The lid of a grinder's splash chamber needs a ledge to be screwed to and sealed on, one for each of 40 machines a year. The chamber is a stainless steel wall 931.8 mm in inside diameter, closed in front by a flat sheet whose inner face lies 63 mm before the axis; the lid rests on the wall's top edge, and under it a foam gasket, 3 mm thick when free, is to be squeezed to 2 mm. Four M4 screws come down through the lid at 450 mm radius, 15°, 75°, 105° and 165° round from the right, while the lid's two spindle openings reach out to 460 mm radius; water and silicon slurry splash from below.

The ledge only has to hold four small screws and back up a soft gasket, so a flat ring segment is enough. It is cut by laser from 4.76 mm stainless steel 304, the same steel as the wall, and welded inside it.

Its top lies 2 mm under the wall's edge. The lid comes to rest on that edge, and the gasket beside it is squeezed from 3 to 2 mm. The screws stand 16 mm inside the edge, with only foam between lid and ledge; tightened hard, they would bend the 1.9 mm lid down and crush the gasket there. So they are turned only until the lid touches the edge.

The ring is only 8 mm wide, from 457.9 to 465.9 mm radius. At the lid's spindle openings this leaves 6 mm of gasket pressed, and a wider ring would add none there. The screws stand further in than that, so each has a round lug of 26 mm. The thickness gives an M4 thread 4.76 / 0.7 = 6.8 turns, and no nuts are needed inside the wet chamber. The ends are cut straight to meet the front sheet.

The part in CadQuery (millimetres):

```python
"""Hood rim."""

from math import cos, radians, sin
import cadquery as cq


def polar(r, angle, about=(0, 0)):
    return about[0] + r * cos(radians(angle)), about[1] + r * sin(radians(angle))


SHEET = 1.9
SHELF = 4.76
TROUGH_OUT = 470
HOOD_Y = -66
HOOD_FRONT = 3.04
HOOD_PLAY = 0.3
HOOD_IN = TROUGH_OUT - 2 * SHEET - HOOD_PLAY
LID_HOLES = [polar(450, a) for a in (15, 75, 105, 165)]

thick = SHELF
hole = 4

rim = cq.Workplane("XY").circle(HOOD_IN).circle(HOOD_IN - 8).extrude(thick)
bosses = cq.Workplane("XY").pushPoints(LID_HOLES).circle(26 / 2).extrude(thick)
front = (
    cq.Workplane("XY")
    .box(1000, 500, thick, centered=(True, False, False))
    .translate((0, HOOD_Y + HOOD_FRONT - 500, 0))
)
holes = cq.Workplane("XY").pushPoints(LID_HOLES).circle(hole / 2).extrude(thick)

result = rim.union(bosses).cut(front).cut(holes)
```
